Background: a flat steel plate is drawn against the side of a round porcelain insulator by a fastener that passes round the back.

Requirements, measured from the porcelain's axis:
- Porcelain diameter 65 mm, straying by 2 mm either way.
- The plate is 5 mm thick, with its near face at 32.5 mm, and has two 9 mm holes, 36.4 mm to each side.
- Pull 1.5 kN in each leg, held by an M8 nut on a 2 mm spring washer.
- A soft sleeve 1.5 mm thick goes between this part and the glaze. Bearing must be spread; a line contact could crack the porcelain.
- The porcelain's end is 12 mm from the fastener's centre line, with a 3 mm rounding.
- Outdoor use. 60,000 a year.

An 8 mm rod of S235 is ample: 1.5 kN on an M8 thread's 36.6 mm² is 41 MPa. The form is a plain U, cut, threaded, bent and then zinc-plated.

A round bow would press along a line, so the bow is flattened to 11.5 x 4.8 mm. That has the same 50 mm² as the rod, so the metal is only moved. Its edges are round, so 6.7 mm of the width lies flat. With 3 kN over 65 x 6.7 mm, the mean pressure is 7 MPa, which porcelain bears easily. Sleeved, the bow is 14.5 mm wide and stays on the straight seat.

The flat section runs 17 mm along each leg and changes to round over the next 7, before the plate. The legs end 57 mm from the axis. Past plate, washer and nut, nearly 10 mm remains on a 67 mm porcelain and more on a smaller one, which covers the porcelain's scatter along the legs, but not across them. Flattened evenly about the rod's centre line, which the plate's holes put 36.4 mm from the axis, the sleeved bow would be 65 mm wide inside, and a 67 mm porcelain 2 mm too big for it. So the press flattens the rod off centre, by 2.6 mm on the inner side and 0.6 mm on the outer. That sets the bow's centre line at 37.4 mm and makes the sleeved bow 67 mm wide inside, while the legs still meet the plate's holes. The 1 mm step bends the flat section with only 1.5 N m. The pull draws the bow onto a smaller porcelain, the 65 mm one too: 1.5 kN at 36.4 mm is 55 N m, and the flat section gives way at about 13 N m.

The model, in build123d:

```python
"""U-bolt."""

from build123d import *

seat_d = 65
seat_scatter = 2  # the porcelain's diameter strays so far either way
seat_r = seat_d / 2
rod_d = 8
leg_l = 57
tip_chamfer = 0.6
bow_w = 11.5
bow_t = 4.8
bow_leg = 17
bow_taper = 7
sleeve_t = 1.5
leg_y = 36.4  # as the plate's holes
bow_y = seat_r + seat_scatter / 2 + sleeve_t + bow_t / 2  # flattened off the rod's centre, to take the largest porcelain


def bow(wall, leg):
    """The flattened bow of a U-bolt with straight legs, grown by wall."""
    with BuildPart() as part:
        with BuildSketch(Plane.YZ), Locations((bow_y, 0)):
            SlotOverall(bow_w + 2 * wall, bow_t + 2 * wall, rotation=90)
        revolve(axis=Axis.Z, revolution_arc=180)
        extrude(part.faces().filter_by(Plane.YZ), leg, dir=(1, 0, 0))
    return part.part


with BuildPart() as part:
    with BuildSketch(Plane.YZ.offset(bow_leg)), Locations((bow_y, 0)):
        SlotOverall(bow_w, bow_t, rotation=90)
    with BuildSketch(Plane.YZ.offset(bow_leg + bow_taper)), Locations((leg_y, 0)):
        Circle(rod_d / 2)
    loft()
    extrude(part.faces().sort_by(Axis.X)[-1], leg_l - bow_leg - bow_taper)
    chamfer(part.edges().group_by(Axis.X)[-1], tip_chamfer)
    mirror(about=Plane.XZ)
    add(bow(0, bow_leg))

result = part.part
```
